On each moving carriage of a gantry, the leads of its position switches meet on a small board, and we need the body of the box round it. The board is 66 × 60 mm. From the box's centre its four M3 holes lie at ±28 across, and at 12 toward one end and 24 toward the other. It stands on 8 mm spacers with 4 mm M3 studs. Up to six 4 mm leads enter at the first end through two M20 × 1.5 glands, and one trunk cable leaves at the other end through a third. The gland threads are 8 mm long. A separate folded cover, 73 mm wide and 45.8 mm high inside and 120 mm long, closes the top and both sides, and is screwed down beside the box. The box is fixed to a flat steel plate. Dry hall, accelerations up to 13 m/s², 50 a year.

With the cover closing three sides, the body needs only a floor and two ends. It is a U of sheet, 120 mm long, 72 mm wide and 45 mm high. That leaves 0.5 mm each side under the cover, and open sides for wiring the board.

S235 at 4.76 mm is heavy for a small box, but it gives three turns of M20 × 1.5. The glands screw straight into the ends without nuts, and the spacers' M3 studs into the floor.

The two lead glands are 36 mm apart and the trunk gland is central, all 27 mm up, clear of the bends. Two 5.5 mm holes, 30 mm apart, fix the floor to the plate. They lie under the board, so the box goes on first. The body is laser cut, bent twice and tapped.

CAD program (build123d, mm):

```python
"""Junction box."""

import math
from dataclasses import dataclass, replace
from build123d import *

BRACKET_T = 4.76
EDGE_BREAK = 0.3  # on cut edges within reach, where the piece is too large or too limp for the tumbler
BOX_L = 120
BOX_W = 72
BOX_H = 45
GLAND_X = 18
GLAND_Z = 27
BOARD_T = 1.6
BRACKET_R = 6.5
SIDES = (-1, 1)


def point(frame, *xyz):
    return (frame * Pos(*xyz)).position


def heading(frame, way):
    return point(frame, *way) - frame.position


COARSE = {3: 0.5, 4: 0.7, 5: 0.8, 6: 1, 8: 1.25, 10: 1.5, 12: 1.75, 16: 2}
CLEARANCE = {3: 3.4, 4: 4.5, 5: 5.5, 6: 6.6, 8: 9, 10: 11, 12: 13.5, 16: 17.5}  # ISO 273
COUNTERBORE = {3: 6, 6: 11, 8: 15, 10: 18, 12: 20, 16: 26}  # DIN 974-1
POINT_SLOPE = 0.3  # height of a 118 degree drill point, in diameters


@dataclass(frozen=True)
class Holes:
    """Like holes: their mouths, the way in, and what is cut there."""
    points: list
    d: float
    depth: float
    along: tuple = (0, 0, -1)
    screw: int = 0
    pitch: float = 0
    blind: bool = False
    reamed: bool = False
    sink: float = 0
    countersunk: bool = False
    lead_in: float = 0

    def moved(self, frame):
        return replace(self, points=[point(frame, *p) for p in self.points], along=tuple(heading(frame, self.along)))


def clear(screw, points, depth, **more):
    return Holes(points, CLEARANCE[screw], depth, screw=screw, **more)


def tapped(screw, points, depth, pitch=0, **more):
    return Holes(points, screw, depth, screw=screw, pitch=pitch or COARSE[screw], **more)


def under(holes, frame, depth, blind=False):
    """The tapped holes that take the screws of a piece which lies at frame."""
    mouths = [Vector(p) + Vector(holes.along) * holes.depth for p in holes.points]
    return tapped(holes.screw, mouths, depth, along=holes.along, blind=blind).moved(frame)


def turned(outline):
    """Half a section, in (radius, height), to revolve about Z."""
    with BuildSketch(Plane.XZ) as half:
        Polygon(*outline, align=None)
    return half.sketch


def hole_shape(holes):
    r = holes.d / 2
    outline = [(0, 0), (r, 0)]
    if holes.sink:
        wide = COUNTERBORE[holes.screw] / 2
        mouth = [(wide + holes.lead_in, 0), (wide, holes.lead_in)] if holes.lead_in else [(wide, 0)]
        outline = [(0, 0), *mouth, (wide, holes.sink), (r, holes.sink)]
    elif holes.countersunk or holes.lead_in:
        wide = 1.12 * holes.screw if holes.countersunk else r + holes.lead_in  # ISO 10642
        outline = [(0, 0), (wide, 0), (r, wide - r)]
    outline.append((r, holes.depth))
    floor = holes.depth
    if holes.blind and holes.pitch:
        r, floor = r - holes.pitch / 2, floor + 3 * holes.pitch
        outline += [(r, holes.depth), (r, floor)]
    outline.append((0, floor + holes.blind * 2 * r * POINT_SLOPE))
    return Solid.revolve(turned(outline).face(), 360, Axis.Z)


def drill(*tables):
    """Cuts the holes into the part that is being built."""
    for holes in tables:
        shape = hole_shape(holes)
        with Locations(*[Plane(p, z_dir=holes.along) for p in holes.points]):
            add(shape, mode=Mode.SUBTRACT)


def outline_of(corners):
    """A face from corners (x, y) or (x, y, radius)."""
    if sum(a[0] * b[1] - a[1] * b[0] for a, b in zip(corners, corners[1:] + corners[:1])) < 0:
        corners = corners[::-1]
    with BuildSketch() as face:
        Polygon(*[c[:2] for c in corners], align=None)
        for c in corners:
            if len(c) == 3:
                fillet(face.vertices().sort_by_distance((c[0], c[1], 0))[0], c[2])
    return face.sketch


def mirrored(half):
    return half + [(-c[0], *c[1:]) for c in half[::-1]]


def oblong(width, height, *radius):
    return mirrored([(width / 2, -height / 2, *radius), (width / 2, height / 2, *radius)])


def beside(line, distance):
    """The open polygon that runs at this distance to the left of line."""
    lefts = [(Vector(b) - Vector(a)).normalized().rotate(Axis.Z, 90) for a, b in zip(line, line[1:])]
    return [tuple(Vector(p) + (a + b) * (distance / (1 + a.dot(b))))[:2] for p, a, b in zip(line, lefts[:1] + lefts, lefts + lefts[-1:])]


@dataclass(frozen=True)
class Fold:
    """Bent sheet of one section: line is one face in (y, z), the metal lies to its left, and it is centred along x."""
    line: list
    thickness: float
    radius: float
    length: float


BOX = Fold([(-BOX_L / 2, BOX_H), (-BOX_L / 2, 0), (BOX_L / 2, 0), (BOX_L / 2, BOX_H)], BRACKET_T, BRACKET_R, BOX_W)
BOX_SCREWS = clear(5, [(0, s * 15, BRACKET_T) for s in SIDES], BRACKET_T)
BOARD_HOLES = Holes([(s * 28, y, BOARD_T) for s in SIDES for y in (-12, 24)], 3.2, BOARD_T, screw=3)
SPACER_HOLES = under(BOARD_HOLES, Pos(0, 0, BRACKET_T), BRACKET_T)
LEAD_GLANDS = tapped(20, [(s * GLAND_X, -BOX_L / 2, GLAND_Z) for s in SIDES], BRACKET_T, 1.5, along=(0, 1, 0))  # EN 60423
TRUNK_GLAND = tapped(20, [(0, BOX_L / 2, GLAND_Z)], BRACKET_T, 1.5, along=(0, -1, 0))
fold = BOX
holes = [BOX_SCREWS, SPACER_HOLES, LEAD_GLANDS, TRUNK_GLAND]
window = None
broken = False

line, near, far = fold.line, list(fold.line), beside(fold.line, fold.thickness)
for k in range(1, len(line) - 1):
    left = (Vector(line[k]) - Vector(line[k - 1])).cross(Vector(line[k + 1]) - Vector(line[k])).Z > 0
    near[k] += (fold.radius + fold.thickness * left,)
    far[k] += (fold.radius + fold.thickness * (not left),)
with BuildPart() as piece:
    extrude(Plane.YZ * outline_of(near + far[::-1]), fold.length / 2, both=True)
    if broken:
        rims = [piece.faces().sort_by_distance((Vector(0, *near[k]) + Vector(0, *far[k])) / 2)[0] for k in (0, -1)]
        cut = [edge for face in [*rims, *piece.faces().filter_by(Axis.X)] for edge in face.edges()]
        chamfer([edge for edge in cut if not math.isclose(edge.length, fold.thickness, abs_tol=0.01)], EDGE_BREAK)
    if window:
        at, *sizes = window
        extrude(at * outline_of(oblong(*sizes)), fold.thickness, mode=Mode.SUBTRACT)
    drill(*holes)

result = piece.part
```
